A relay's armature rocks on the top edge of an iron frame, with no pin. This spring keeps it there. Measure x from the frame's outer face, negative outward, and heights from the board.

The spring should press on the outside of the armature's bend, at about x -0.55, height 22.9, with 0.5 N directed down and toward the frame, through a swing of 6°. It attaches to two studs in the frame's face, 1.2 across until they are upset over the strip, at y ±2.1, height 10.

The armature's lower leg, 3.2 wide, starts inside the spring near the bend and must cross to its outside lower down. Its tail comes to rest against the frame at about height 13, where iron mustn't touch iron. A plastic barrier stands at x -1.3 up to 17.6, and the roof is at 24.45. Annual need: 5,000,000; life 100,000 swings.

Phosphor bronze strip, 0.15 mm thick and hard, is springy and non-magnetic, so the root can also serve as the armature's back stop. It is stamped and bent with inside radii of 0.3 mm, twice the thickness.

The root lies flat on the frame from 8 to 17.1 and has two 1.3 mm holes for the studs. Above that the strip steps outward at 45°, just clear of the barrier's top, runs up behind the armature and leans back over the bend at 44°. That slope directs the force both down and inward.

That is the strip as it sits in the relay. Made to that shape, it would just touch the bend and press with 0 N instead of 0.5. From the studs to the bend, 0.5 N turns it back by about 2.3 N mm (mean moment) × 13.9 mm / (110,000 MPa × 0.0013 mm⁴) ≈ 0.22 rad. So the program draws the strip free, curled 13° further toward the frame; the load straightens it into the shape above.

The root, where the moment is greatest, has 8° of this, as a curve of 40 mm radius: 3.2 N mm × 7.1 mm / (110,000 MPa × 0.0015 mm⁴) ≈ 0.14 rad. If only the bends above it were changed, the load would lift the root's top 0.5 mm off the frame. The two upper bends have the other 3° and 2°.

An opening 4 mm wide lets the leg cross with 0.4 mm a side. The two strands beside it are 1.8 mm each. The stress peaks beside the stud holes, where 4.2 mm of width is left: 0.5 × cos 44° × 12.9 / (4.2 × 0.15² / 6) ≈ 295 MPa, moderate for hard strip. The tip narrows to 2.4 mm.

The part in CadQuery (millimetres):

```python
"""Hinge spring, drawn free: in the relay its load straightens it by 13 degrees. Origin on the board, under the frame's outer face."""

from math import atan2, cos, radians, sin, tan
import cadquery as cq

WIDTH = 13  # this and every other size across the relay (_W, _Y)
STUD_Y, STUD_Z = 2.1, 10
YOKE_STUD = dict(blank_d=1.2, d=1.3, upset_d=1.8, upset_h=0.2)  # as pushed out, the spring's hole, its head
SPRING_T, SPRING_R, SPRING_W, SPRING_TIP_W, SPRING_Z = 0.15, 0.3, 7.6, 2.4, 23.69
SPRING_TAPER_Z, OPENING_W, OPENING_Z = 21, 4, 19.94
CURL_R, CURL_Z = 40, 13.55  # the root's gentle curve, midway between the studs and the first bend
ROOT_ZS, SLIT_W = (8, 14), 0.8  # the spring's two roots
SPRING_CORNER = 0.3


def climb(start, *legs):
    """Middle line (x, z) of an upright strip; each leg is its lean toward +x and the height where it ends."""
    path = [start]
    for lean, top in legs:
        x, z = path[-1]
        path.append((x + (top - z) * tan(radians(lean)), top))
    return path


# In the relay these legs lean by 0, 0, -45, 6 and 44; free, they lean by 0, 8, 8, 11 and 13 more
SPRING_PATH = climb((-SPRING_T / 2, ROOT_ZS[0]), (0, CURL_Z), (8, 17.07), (-37, 18.93), (17, 22.25), (57, SPRING_Z))
SPRING_HALF = [(OPENING_W / 2, OPENING_Z), (OPENING_W / 2, ROOT_ZS[1]), (SLIT_W / 2, ROOT_ZS[1]), (SLIT_W / 2, ROOT_ZS[0]),
               (SPRING_W / 2, ROOT_ZS[0]), (SPRING_W / 2, SPRING_TAPER_Z), (SPRING_TIP_W / 2, SPRING_TAPER_Z + 0.7),
               (SPRING_TIP_W / 2, SPRING_Z + SPRING_T / 2)]


def bent_strip(path, thickness, radii, width):
    """Strip that is bent along a middle line, with a given radius inside each bend."""
    leans = [atan2(x1 - x0, z1 - z0) for (x0, z0), (x1, z1) in zip(path, path[1:])]

    def side(offset):
        points = []
        for (x, z), a, b in zip(path, leans[:1] + leans, leans + leans[-1:]):
            reach = offset / cos((b - a) / 2)
            points.append((x + reach * cos((a + b) / 2), z - reach * sin((a + b) / 2)))
        return points

    front, back = side(thickness / 2), side(-thickness / 2)
    strip = (
        cq.Workplane("XZ", origin=(0, width / 2, 0))
        .polyline(front + back[::-1])
        .close()
        .extrude(width)
    )
    for i, radius in enumerate(radii, 1):
        inner, outer = (front, back) if leans[i] > leans[i - 1] else (back, front)
        for (x, z), r in ((inner[i], radius), (outer[i], radius + thickness)):
            strip = strip.edges(cq.selectors.NearestToPointSelector((x, 0, z))).fillet(r)
    return strip


def end_view(half, corner, depth):
    """Outline of an upright strip, with rounded corners, drawn out along the relay."""
    return (
        cq.Workplane("YZ", origin=(-depth / 2, 0, 0))
        .polyline(half + [(-y, z) for y, z in reversed(half)])
        .close()
        .extrude(depth)
        .edges("|X")
        .fillet(corner)
    )


stud_holes = (
    cq.Workplane("YZ", origin=(-3, 0, 0))
    .pushPoints([(-STUD_Y, STUD_Z), (STUD_Y, STUD_Z)])
    .circle(YOKE_STUD["d"] / 2)
    .extrude(6)
)

result = (
    bent_strip(SPRING_PATH, SPRING_T, (CURL_R, SPRING_R, SPRING_R, SPRING_R), WIDTH)
    .intersect(end_view(SPRING_HALF, SPRING_CORNER, 6))
    .cut(stud_holes)
)
```
